The top of a prosthetic knee has to accept a standard socket coupling and pass the wearer's load into the mechanism below. Datum: centre of the plate's underside, x forward.

- Coupling on top: four M6 screws on a 36 mm square.
- Two cheeks below, 8 mm thick, inner faces 32 mm apart. Each has an upright tenon 18.94 mm wide and 8.8 mm high, with holes for two M4 screws at x = ±4.5, 4 mm up.
- A block between the cheeks has M6 threads at x = −9.5 and 7, in the middle plane.
- The coupling's plate lies flat on top, so nothing may stand above that face.
- At full bend the plate's rear face, 23 mm behind the datum, lands on a link 16 mm wide.
- Load: 2,065 N, about 65 mm ahead of the centre.
- Sweat and rain. 50 a year.

The load makes 2,065 × 65 = 134 N m, which pulls on two coupling screws with about 1.9 kN each. In aluminium an M6 thread wants depth, so the plate is 9 mm thick, 1.5 diameters. It is 7075, milled, tumbled and anodised, and measures 46 × 48 mm: flush with the cheeks outside, and with its rear face where the link expects it.

A notch in each side, 19 mm wide and 8 mm deep, takes a tenon. The tenons lock the cheeks fore and aft, so the M4 screws only draw them in. Round reliefs of 3.4 mm in the notch corners let a square tenon seat where a cutter would leave a radius.

The two screws into the block are countersunk M6, flush with the top, so that the coupling lies flat. They pull the plate down onto cheeks and block. The rear edge stays plain and full height, as a landing face for the link.

CAD program (FreeCAD, mm):

```python
"""Head plate."""

import math
import FreeCAD as App
import Part
from FreeCAD import Vector

GAP = 1  # space between link and rocker, and between rocker and cheek
REAR_LINK_T = 16
ROCKER_T = 6
SIDE_T = 8
ROCKER_Y = REAR_LINK_T / 2 + GAP
SIDE_Y = ROCKER_Y + ROCKER_T + GAP
PITCH = {3: 0.5, 4: 0.7, 5: 0.8, 6: 1, 8: 1.25, 10: 1.5}
CLEARANCE = {3: 3.4, 4: 4.5, 5: 5.5, 6: 6.6, 10: 11}
SINK = 2.24  # head of an ISO 10642 screw, in diameters
POINT = 140
HEAD_X, HEAD_Z = 4, 119.5  # middle and underside of the head plate, from the knee's lower front pivot, as is BLOCK_SCREW_X
HEAD_L, HEAD_T, HEAD_CORNER = 46, 9, 2
HEAD_W = 2 * (SIDE_Y + SIDE_T)
TENON_W = 19
RELIEF_D = 3.4
TENON_SCREW_PITCH, TENON_SCREW_Z, TENON_THREAD = 9, 4, 9.5
BLOCK_SCREW_X = (-5.5, 11)
ADAPTER_SQUARE = 36
TENON_SCREWS = [(HEAD_X + way * TENON_SCREW_PITCH / 2, HEAD_Z + TENON_SCREW_Z) for way in (-1, 1)]
ADAPTER_SCREWS = [(i * ADAPTER_SQUARE / 2, j * ADAPTER_SQUARE / 2) for i in (-1, 1) for j in (-1, 1)]


def turned(*points):
    """The half section (radius, z), revolved about z."""
    corners = [Vector(r, 0, z) for r, z in points]
    face = Part.Face(Part.makePolygon(corners + corners[:1]))
    return face.revolve(Vector(0, 0, 0), Vector(0, 0, 1), 360)


def drill_tip(d):
    return d / 2 / math.tan(math.radians(POINT / 2))


def drilled_depth(size, depth):
    return depth + 2.5 * PITCH[size]


def tapped(size, depth):
    """A blind tapped hole, down from z = 0."""
    core, floor = size - PITCH[size], drilled_depth(size, depth)
    return turned((0, 0), (size / 2, 0), (size / 2, -depth), (core / 2, -depth), (core / 2, -floor), (0, -floor - drill_tip(core)))


def countersunk(size, depth):
    head, hole = SINK * size / 2, CLEARANCE[size] / 2
    return turned((0, 0), (head, 0), (hole, hole - head), (hole, -depth), (0, -depth))


def cut(shape, feature, *places):
    for place in places:
        shape = shape.cut(feature.transformed(place.toMatrix()))
    return shape


def facing(origin, way):
    return App.Placement(Vector(*origin), App.Rotation(Vector(0, 0, 1), Vector(*way)))


def tenon_slot():
    """The slot for the tenon at +y, with a relief in each inner corner."""
    x, low, high, end = TENON_W / 2, SIDE_Y, SIDE_Y + RELIEF_D, SIDE_Y + 2 * SIDE_T
    middle, bulge = SIDE_Y + RELIEF_D / 2, TENON_W / 2 + RELIEF_D / 2
    wire = Part.Wire([
        Part.LineSegment(Vector(-x, low, 0), Vector(x, low, 0)).toShape(),
        Part.Arc(Vector(x, low, 0), Vector(bulge, middle, 0), Vector(x, high, 0)).toShape(),
        Part.LineSegment(Vector(x, high, 0), Vector(x, end, 0)).toShape(),
        Part.LineSegment(Vector(x, end, 0), Vector(-x, end, 0)).toShape(),
        Part.LineSegment(Vector(-x, end, 0), Vector(-x, high, 0)).toShape(),
        Part.Arc(Vector(-x, high, 0), Vector(-bulge, middle, 0), Vector(-x, low, 0)).toShape(),
    ])
    return Part.Face(wire).extrude(Vector(0, 0, HEAD_T))


plate = Part.makeBox(HEAD_L, HEAD_W, HEAD_T, Vector(-HEAD_L / 2, -HEAD_W / 2, 0))
plate = plate.makeFillet(HEAD_CORNER, [e for e in plate.Edges if e.BoundBox.ZLength > HEAD_T / 2])
plate = cut(plate, tenon_slot(), *[App.Placement(Vector(0, 0, 0), App.Rotation(Vector(0, 0, 1), angle)) for angle in (0, 180)])
for x, y in ADAPTER_SCREWS:
    plate = plate.cut(Part.makeCylinder(6 / 2, HEAD_T + 2, Vector(x, y, -1)))
plate = cut(plate, countersunk(6, HEAD_T), *[facing((x - HEAD_X, 0, HEAD_T), (0, 0, 1)) for x in BLOCK_SCREW_X])
plate = cut(plate, tapped(4, TENON_THREAD), *[facing((x - HEAD_X, way * SIDE_Y, TENON_SCREW_Z), (0, way, 0)) for x, _ in TENON_SCREWS for way in (-1, 1)])

result = plate
Part.show(result)
```
